Design the arm that carries a rear motor of a 5-inch quadcopter. There are two per craft, left and right, so 6,000 a year; one shape for both would halve the spares.

Datum: body centre, X right, Y forward; right arm described.
- Motor axis at (89.5, -104.5). Four M3 screws on a 16 to 19 mm circle; the shaft clip needs 6.5 mm clear.
- The root is clamped between two flat plates by M3 screws at (7, -10.2) and (22, -20). The clamp can close on 5 to 6 mm.
- Neighbouring roots meet it on the planes X = 0 and Y = 0.
- A key at the centre has a 9 mm square hub, turned 45°, and a prong 3 mm wide reaching 8 mm out along the diagonal.
- A screw head 5.7 mm across sits at (12.3, -30.5).

The motor pulls 15 N upward. In a crash the tip may see 100 N.

Bending at the outer clamp screw decides the section, 108 mm from the motor. With 5.5 mm sheet and about 11.4 mm of width left beside the hole, thrust gives 15 x 108 / (11.4 x 5.5² / 6) = 28 MPa.

The arm is routed from phenolic laminate, which bears that but bends about 5 mm. The crash load gives 231 MPa, and phenolic will break; that target is missed unless the same outline is cut from carbon and epoxy sheet.

The shank tapers from about 12 mm at the clamp to 9.5 mm at the motor pad, as the moment falls. Four radial slots take both bolt circles. Between them the pad is cut in, and the pointed tip has a window, both to save mass at the end.

The root has two flat faces and a slot for the key, all with 0.15 mm of play. Everything is cut straight through, so the arm turned over is the left one.

The model, in CadQuery:

```python
"""Right rear arm. Origin on the motor axis at the arm's underside, x toward the tip.
REAR_MOTOR, REAR_ROOT and the two clamp screws are given from the body centre, the screws' y without its minus sign."""

import math
import cadquery as cq

ARM_T = 5.5
M3_CLEAR = 3.2
PLAY = 0.15  # between routed pieces that meet
REAR_MOTOR = (89.5, -104.5)
INNER_SCREW = (7, 10.2)
OUTER_SCREW = (22, 20)
MOTOR_CIRCLES = (16, 19)  # four M3 slots take both bolt circles of 22xx and 23xx motors
MOTOR_SLOT_ANGLE = 45
MOTOR_RELIEF_D = 6.5  # for the clip of the motor's shaft
PAD = [(25.6, 0, 2), (22, 4, 10), (16, 7.2, 15), (10.3, 8.7, 2), (7.4, 11.9, 1.5), (2.8, 11.5, 1.5), (0.6, 8.8, 2),
       (-2.4, 8.8, 2), (-5.2, 11.6, 1.5), (-9.2, 11.9, 1.5), (-12.4, 8.2, 6), (-18.5, 4.7, 12)]
TIP_WINDOW = [(20.7, 0, 1.5), (18.7, 2.2, 1.5), (11.6, 3.5, 1.1), (8.9, 0, 1.1)]
REAR_ROOT = ([(21, -28, 5), (15.6, -25.2, 5), (PLAY / 2, -14.3, 0.5)],
             [(18, -PLAY / 2, 0.5), (27.3, -16.3, 15)])
KEY_HUB, KEY_PRONG, KEY_SPAN = 9, 3, 16


def contour(corners):
    """A closed outline through the corners, each rounded by its radius."""
    points = [cq.Vector(x, y) for x, y, _ in corners]
    ends = []
    for before, corner, after, (*_, radius) in zip(points[-1:] + points, points, points[1:] + points[:1], corners):
        come, go = (corner - before).normalized(), (after - corner).normalized()
        reach = radius * math.tan(come.getAngle(go) / 2)
        ends.append((corner - come * reach, corner + go * reach))
    outline = cq.Workplane("XY").moveTo(ends[-1][1].x, ends[-1][1].y)
    for start, end in ends:
        outline = outline.lineTo(start.x, start.y).tangentArcPoint((end.x, end.y), relative=False)
    return outline.close()


def along(half):
    """The whole of an outline that is symmetric about an arm's axis."""
    return half + [(x, -y, radius) for x, y, radius in half[-2:0:-1]]


SLOT_R = sum(MOTOR_CIRCLES) / 4
SLOT_TRAVEL = (MOTOR_CIRCLES[1] - MOTOR_CIRCLES[0]) / 2

motor = REAR_MOTOR
root = REAR_ROOT

# An arm's shank points from its outer screw to its motor.
frame = cq.Plane(
    origin=(*motor, 0),
    xDir=(motor[0] - OUTER_SCREW[0], motor[1] + OUTER_SCREW[1], 0),
    normal=(0, 0, 1),
)


def local(x, y):
    point = frame.toLocalCoords(cq.Vector(x, y, 0))
    return point.x, point.y


hub, half, tip = KEY_HUB / 2 + PLAY, KEY_PRONG / 2 + PLAY, KEY_SPAN / 2 + PLAY
shoulder = hub * math.sqrt(2) - PLAY / 2
slot = [((u - v) / math.sqrt(2), (u + v) / math.sqrt(2), r)
        for u, v, r in ((hub, half, 1.2), (tip, half, 1.2), (tip, -half, 1.2), (hub, -half, 1.2))]
seat = [(x, -y, r) for x, y, r in [(PLAY / 2, shoulder, 0.5), *slot, (shoulder, PLAY / 2, 0.5)]]
corners = [(*local(x, y), r) for x, y, r in root[0] + seat + root[1]][::-1]

window = contour(along(TIP_WINDOW)).extrude(ARM_T)

result = (
    contour(PAD + corners + [(x, -y, r) for x, y, r in PAD[:0:-1]])
    .polarArray(SLOT_R, MOTOR_SLOT_ANGLE, 360, 4)
    .slot2D(SLOT_TRAVEL + M3_CLEAR, M3_CLEAR)
    .moveTo(0, 0)
    .circle(MOTOR_RELIEF_D / 2)
    .pushPoints([local(x, -y) for x, y in (INNER_SCREW, OUTER_SCREW)])
    .circle(M3_CLEAR / 2)
    .extrude(ARM_T)
    .cut(window)
)
```
